- Spacer that holds the two aluminium (6061-T6) halves of a gripper apart; three share the job, so 600 a year.
- Each end stands in a 5.0 mm round seat, 2 mm deep, with a chamfered mouth. The seat floors are 14 mm apart.
- An M3 screw passes through and is tightened to 1 N m. It leaves one seat by a 3.4 mm hole and is threaded into the other.
- A stop plate with a 5.1 mm hole slides along it by hand adjustment.
- Dry indoor air, light grease.

Clamping force decides the ends. At 1 N m an M3 screw pulls about 1 / (0.2 × 0.003) = 1,670 N, and all of it passes into a narrow ring of aluminium.

With the edges broken by only 0.1 mm, the end bears between 4.78 mm and the seat's 3.4 mm hole: 8.9 mm², or 188 MPa. A common 0.3 mm chamfer would leave 6.0 mm² and 279 MPa, which is the yield strength of 6061-T6. The seats already have chamfered mouths, so the pillar needs no lead-in of its own.

It is turned and drilled from C360 brass bar, which cuts cleanly and slides well against the stop plate. The outside is 4.98 mm, to drop into the seats by hand, and the bore is 3.2 mm. Length is faced to 14 mm, and the three must match, since they set the halves parallel.

The model, in CadQuery:

```python
"""Pillar."""

import cadquery as cq

M3_CLOSE = 3.2
BODY_L = 37.5
SPIGOT_H = 2
BODY_H = BODY_L + SPIGOT_H
HEAD_Z = 47
RECESS_H = 2.5
RECESS_Z = HEAD_Z + RECESS_H
PILLAR_D, PILLAR_PLAY, PILLAR_BORE, PILLAR_SEAT = 5, 0.02, M3_CLOSE, 2
PILLAR_EDGE = 0.1  # the seats have the lead-ins, so that the ends bear on the aluminium with their whole width
PILLAR_Z = BODY_H - PILLAR_SEAT
PILLAR_L = RECESS_Z + PILLAR_SEAT - PILLAR_Z

result = (
    cq.Workplane("XY")
    .circle((PILLAR_D - PILLAR_PLAY) / 2)
    .extrude(PILLAR_L)
    .edges("%CIRCLE")
    .chamfer(PILLAR_EDGE)
    .faces(">Z")
    .workplane()
    .hole(PILLAR_BORE)
)
```
